A press arm closes box lids through a soft pad. We need the part between arm and pad.

Take the tool's vertical axis and the deck as datum. The arm's end is 50 mm along the track and 54 mm across, 10 mm thick, with two M4 threads 12 mm before and behind the axis. When it presses, its underside is 42 mm above the deck. The pad has the same outline, is 8 mm thick and is glued on; its lower face, before the lid squeezes it, must then be at 14 mm. It has a 10 mm hole below each thread. The guides beside the box are 61 mm apart and 15 mm high here, and fingers need 25 mm between them and the arm.

The press gives 50 N, or 150 N in a stall. The arm is held up by a weak spring, so keep this below 0.2 kg. Other boxes will need another one, changed on site. Quantity: 25 a year.

The heights fix the thickness: 42 − 14 − 8 = 20 mm. That also holds the arm 27 mm above the guides, so the finger gap is kept.

A solid plate of 6061-T6, 50 × 54 × 20 mm, weighs about 0.15 kg, which the spring can bear. Steel would weigh three times as much. Its outline follows pad and arm, so the foam is backed to its edges, and 150 N spread over that area hardly loads it. The corners are rounded to 4 mm.

It is cut by laser and drilled in a jig, then anodised black. Two M4 screws, 30 mm long, pass up through it and use the arm's full 10 mm of thread. Their heads are countersunk in the lower face and can be reached through the pad's holes, so plate and pad come off together with one key.

The part in CadQuery (millimetres):

```python
"""Middle tool plate. The tool's axis stands at x = -60, y = 0, and the deck lies at z = 0; the plate is drawn 4 mm above its pressing height."""

import cadquery as cq

ARM_Z = (46, 56)
MID_TOOL_X = -60
MID_TOOL_T = 20
PAD_L = 50
PAD_W = 54
PAD_PITCH = 24
CLEAR = {3: 3.4, 4: 4.5, 5: 5.5, 6: 6.6, 8: 9, 10: 11}
HEADS = {"Sunk": {3: (6.72, 1.86, 2), 4: (8.96, 2.48, 2.5), 5: (11.2, 3.1, 3), 6: (13.44, 3.72, 4)}}

plate = (
    cq.Workplane("XY", origin=(MID_TOOL_X, 0, ARM_Z[0] - MID_TOOL_T))
    .box(PAD_L, PAD_W, MID_TOOL_T, centered=(True, True, False))
    .edges("|Z")
    .fillet(4)
    .faces("<Z")
    .workplane(origin=(MID_TOOL_X, 0, 0))
    .rarray(PAD_PITCH, 1, 2, 1)
    .cskHole(CLEAR[4], HEADS["Sunk"][4][0], 90)
)

result = plate
```
